A servo rotor carries two rows of ten magnets on a laminated core, 45 mm long in all and made of 90 sheets. Design the sheet; one shape should serve both rows.

The shaft seat is 22.04 mm in diameter with a keyway 4 mm wide, whose floor lies 9.6 mm from the axis. The magnets have an inner radius of 20.03 mm, including a 0.03 mm bond line, and each spans 32.6° of a 36° pitch. They must be placed evenly by the core itself while the adhesive cures. Cogging repeats every 6°, so the rear row must stand 3° from the front row, with both keyed in the same keyway. Peak torque is 8.4 N m and top speed 6000 rpm; a band outside the magnets holds them against centrifugal force. Quantity: 1,800,000 a year.

The 3° offset could take two different sheets. Instead I put the pole pattern 1.5° off the key, so that turning a stack over moves its poles to the other side and gives the full 3°. One compound die then serves both rows.

The sheet is 0.5 mm electrical steel with bonding varnish, 40 mm across. Its bore of 22 mm is 0.04 mm tight on the shaft. A tongue 3.9 mm wide and 1.2 mm high enters the keyway, clear of its floor by 0.2 mm, so it sets the angle without spoiling the fit.

Ten ribs stand between the magnets. The gap there is 3.4°, or 1.2 mm at the core's surface, so a rib 1 mm wide leaves about 0.1 mm on each side. They are only 0.6 mm high, since they need only locate the magnets, and taller iron would leak flux from pole to pole.

The part in CadQuery (millimetres):

```python
"""Rotor lamination. The poles stand half the skew off the key, so the rear stack is the front one turned over."""

import cadquery as cq

SHEET = 0.5
POLES, SKEW = 10, 3
CORE_D, CORE_BORE, CORE_RIB_W, CORE_RIB_H = 40, 22, 1, 0.6
CORE_KEY_W, CORE_KEY_H = 4, 1.2

rib = (
    cq.Workplane("XY")
    .box(2 * CORE_RIB_H, CORE_RIB_W, SHEET, centered=(True, True, False))
    .edges("|Z")
    .fillet(0.25)
)
ribs = (
    cq.Workplane("XY")
    .polarArray(CORE_D / 2, 90 + SKEW / 2, 360, POLES)
    .eachpoint(lambda loc: rib.val().moved(loc))
)

key = (
    cq.Workplane("XY")
    .box(CORE_KEY_W - 0.1, 2 * CORE_KEY_H, SHEET, centered=(True, True, False))
    .edges("|Z")
    .fillet(0.3)
    .translate((0, CORE_BORE / 2, 0))
)

lamination = (
    cq.Workplane("XY")
    .circle(CORE_D / 2)
    .circle(CORE_BORE / 2)
    .extrude(SHEET)
    .union(ribs)
    .union(key)
)

result = lamination
```
